- **Job:** magnetises the core of a 400 VA isolating transformer from 50/60 Hz mains. It has one common end and connections for 219, 230 and 241 V.
- **Datum:** centre of the bobbin's winding space, z up the tube, front at -y.
- **Bobbin:** tube 44 (x) x 56.6 mm (y), corner radius 1.5 mm; flanges 55 mm apart and 78 mm wide in x.
- **Core:** 2,035 mm² of iron inside the tube, at most 1.4 T peak at 50 Hz. The outer legs start at x = ±40 mm.
- **Over it:** 0.4 mm of barrier film, 5.8 mm of secondary and 0.4 mm of tape. The film's edges also turn 7.2 mm up the flanges.
- **Connections:** front slots in the upper flange at x = -11.25 (common), -3.75, 3.75 and 11.25 mm, leading to solder forks 1.7 mm wide.
- **Load:** 1.9 A continuous, at most 14 W at 100 °C winding temperature; 5 g transport shocks.
- **Surroundings:** 40 °C cabinet air; resin fills the finished coil.
- **Quantity:** 20,000 a year.

The flux limit sets the turns. At 230 V, 365 turns give 230 / (365 x 4.44 x 50 x 0.002035) = 1.39 T. In proportion, the other connections fall at 348 and 383 turns.

The coil is layer wound on the bobbin in 0.85 mm enamelled copper, about 0.93 mm over the enamel. A 55 mm layer holds 58 turns, so six layers end exactly at the 219 V tap, back at the upper flange with its slots. With 0.9 mm wire, six layers would fall short of 348 turns.

The last 35 turns form a seventh layer. Seven layers take 6.5 mm; the 7.7 mm build leaves 1.2 mm for the leads taped flat on top. Only the end of each lead is twisted double, since a single wire would sit loose in its fork.

The outside is 59.4 x 72 mm. With 6.6 mm of layers over it, 3.7 mm of air remains to each outer leg.

A mean turn of 0.221 m gives about 3.2 Ω hot, so 1.9² x 3.2 = 12 W. At 5 g, its 0.43 kg pulls with 21 N, which the tube, flanges and resin carry.

CAD program (FreeCAD, mm):

```python
"""Primary winding."""

import FreeCAD as App
import Part
from FreeCAD import Vector

BOBBIN_H, FLANGE_T = 59.5, 2.25
TUBE_W, TUBE_D, TUBE_R = 44, 56.6, 1.5
PRI_BUILD = 7.7
ROUNDING = 1.25  # turns pack tighter at the corners than on the faces
COIL_H = BOBBIN_H - 2 * FLANGE_T


def round_tube(build, height):
    """The coil's outline at this build over the tube, as a block of this height."""
    w = TUBE_W + 2 * build
    d = TUBE_D + 2 * build
    block = Part.makeBox(w, d, height, Vector(-w / 2, -d / 2, -height / 2))
    corners = [e for e in block.Edges if e.BoundBox.ZLength > height / 2]
    return block.makeFillet(TUBE_R + ROUNDING * build, corners)


start = 0
build = PRI_BUILD
height = COIL_H

coil = round_tube(start + build, height).cut(round_tube(start, height))

result = coil
Part.show(result)
```
